A copper bar at 400 V crosses an earthed steel deck inside a transfer switch. This part holds the bar up and insulates it.

- The bar's underside is 45 mm above the deck. The bar is 40 mm wide and held by one M6 screw from above, which enters the part by 9.5 mm.
- The deck is 1.5 mm thick. One M6 screw from below, on the same axis, enters by 9 mm.
- Between bar and deck we need at least 5.5 mm through air and 6.3 mm along any surface, for a 6 kV impulse.
- In the worst case a cable's whole test pull of 351 N reaches the head sideways.
- It must not turn while the screws are tightened, and must not creep under them beside warm copper.
- Within 24 mm of the axis all is free, at the head within 12 mm.
- We build 3,000 a year.

A thermoplastic softens next to a warm bar, and its threads could creep loose. Glass-filled polyester sets for good, so I press the post from that, round a brass M6 insert at each end. The inserts lie flush with the ends, so each screw clamps metal on metal. A hexagon on the insert takes the torque and a groove takes the pull.

Each insert is 13 mm long, which leaves 45 − 2 × 13 = 19 mm of solid plastic between the live one and the earthed one. The ends are 20 mm across, so at least 4.8 mm of plastic surrounds the brass.

Halfway up is a hexagonal collar, 22 mm across flats, for a spanner. With the 13 mm waist on either side of it, the path along the surface grows from 45 to about 55 mm.

The waist is the weak section. Its lower end lies 28.5 mm under the head: 32 × 351 × 28.5 / (π × 13³) = 46 MPa in bending. Such material usually bears 80 MPa or more.

The model, in build123d:

```python
"""Load post."""

from build123d import *

UP = (0, 0, 1)
DOWN = (0, 0, -1)
HANGING = (Align.CENTER, Align.CENTER, Align.MAX)
T = 1.5  # the deck's sheet
BAR_T = 5
GRID_POST_H = 50
POST_D, POST_WAIST, POST_HEX, POST_ROOT = 20, 13, (22, 4), 1  # the hexagon across flats, high
INSERT_AF, INSERT_L, INSERT_TAP, INSERT_GROOVE = 9, 13, 11, (8, 2.5)  # DIN 16903 M6, closed
LOAD_POST_H = GRID_POST_H - BAR_T


def at(x=0, y=0, z=0, way=UP):
    """A place whose z axis points along way."""
    return Location(Plane((x, y, z), x_dir=(0, 1, 0) if way[0] else (1, 0, 0), z_dir=way))


def pierce(places, d, depth=T):
    """Holes from the face at each place into the piece, brass or plastic."""
    with Locations(*places):
        Cylinder(d / 2, depth, align=HANGING, mode=Mode.SUBTRACT)


def post_ends(height):
    return [at(way=DOWN), at(z=height)]


def make_post_insert():
    """Its mouth lies on z = 0. The hexagon takes the torque, the groove the pull."""
    root, wide = INSERT_GROOVE
    with BuildPart() as insert:
        Cylinder(root / 2, INSERT_L, align=HANGING)
        for z in (0, -(INSERT_L + wide) / 2):
            extrude(hex_socket(z, INSERT_AF), (wide - INSERT_L) / 2)
        pierce([at()], 6, INSERT_TAP)
    return insert.part


def hex_socket(z, flats):
    with BuildSketch(Plane.XY.offset(z)) as socket:
        RegularPolygon(flats / 2, 6, major_radius=False)
    return socket.sketch


height = LOAD_POST_H

flats, high = POST_HEX
end, waist, corner, middle = POST_D / 2, POST_WAIST / 2, 0.6 * flats, height / 2
half = [(0, 0), (end, 0), (end, INSERT_L), (waist, INSERT_L + end - waist), (waist, middle - high / 2 - POST_ROOT), (corner, middle - high / 2)]
insert = make_post_insert()
with BuildPart() as post:
    with BuildSketch(Plane.XZ) as profile:
        Polygon(*half, *[(r, height - z) for r, z in reversed(half)], align=None)
        fillet(profile.vertices().group_by(Axis.X)[1], POST_ROOT)
    revolve()
    extrude(hex_socket(0, flats), height, mode=Mode.INTERSECT)
    with Locations(*post_ends(height)):
        add(insert, mode=Mode.SUBTRACT)
    pierce(post_ends(height), INSERT_GROOVE[0] - 1, INSERT_L)

result = post.part
```
